A drone's arm folds on a pin through a tongue that sits in a fork. The joint must turn freely on the pin, yet be braked to slow the arm's fall. Design the bearing piece; one goes into each side of the tongue.

- Pin: stainless, 5.97 mm.
- Tongue: anodised aluminium, 10 mm thick, with an 8 mm hole right through.
- Fork: anodised aluminium, 12 mm between its cheeks, which reach 7 mm from the pin's axis.
- The pin's head, 9.97 mm across, slides in a hole through one cheek. Springs at the pin's other end draw it in with 1,600 N, which presses the stack against the other cheek. The rubbing on head and cheek is the brake.
- In flight the pin pulls across the joint with 2 kN, without turning.
- It folds a few times a day, wet and dirty, and nobody greases it.
- 1,800 a year.

One piece can do both jobs: a sleeve carries the pin, and a flange rubs on the cheek or on the pin's head. Phosphor bronze runs on stainless steel with little or no grease and does not rust. The cheek is aluminium, though, which corrodes beside wet bronze. Its anodising keeps the two apart until the flange has worn through it, so the cheek must be checked for wear and pits at each service. The sleeves are pressed in with sealant, which keeps water out of the press fit. It also fills the 1 mm between their ends, where water that creeps in along the pin would reach the tongue; it is wiped flush with the bores and has set before the pin goes in.

The bore is 6.03 mm, 0.06 mm over the pin. The outside is 8.03 mm, a light press in the 8 mm hole, with a tapered nose to start it. The press closes the bore by about 0.02 mm, which leaves 0.04 mm of play on the pin, and it still turns freely. Each sleeve stops 0.5 mm short of the tongue's middle, so two never meet before their flanges seat. Half of the 2 kN on a bore 5.47 mm long gives 1,000 / (6.03 x 5.47) = 30 MPa, which is modest for a joint that stands still under load.

The flange is 0.97 mm thick, so the pair nearly fills the fork, with 0.06 mm to spare for assembly. At 12 mm across it stays within the cheeks. The springs press it on the solid cheek with 1,600 / 84 mm² = 19 MPa, and under the pin's head with 1,600 / 50 mm² = 32 MPa.

It is turned and reamed in one chucking, which keeps bore and outside concentric.

The part in CadQuery (millimetres):

```python
"""Hinge bush. One is pressed into each side of the tongue, whose middle is its origin; its flange is the fold's brake face."""

import cadquery as cq

LEAD_IN = 0.5
RUNNING_PLAY = 0.03
PIVOT_D = 6
BUSH_D = 8
BUSH_FLANGE_D = 12
FORK_HALF = 6
TONGUE_HALF = 5

bore, r, face = (PIVOT_D + RUNNING_PLAY) / 2, BUSH_D / 2 + 0.015, FORK_HALF - RUNNING_PLAY

# The half section (radius, z), revolved about Z.
bush = (
    cq.Workplane("XZ")
    .polyline([
        (bore, LEAD_IN),
        (r - 0.3, LEAD_IN),
        (r, LEAD_IN + 0.6),
        (r, TONGUE_HALF),
        (BUSH_FLANGE_D / 2, TONGUE_HALF),
        (BUSH_FLANGE_D / 2, face),
        (bore, face),
    ])
    .close()
    .revolve(360, (0, 0, 0), (0, 1, 0))
)

result = bush
```
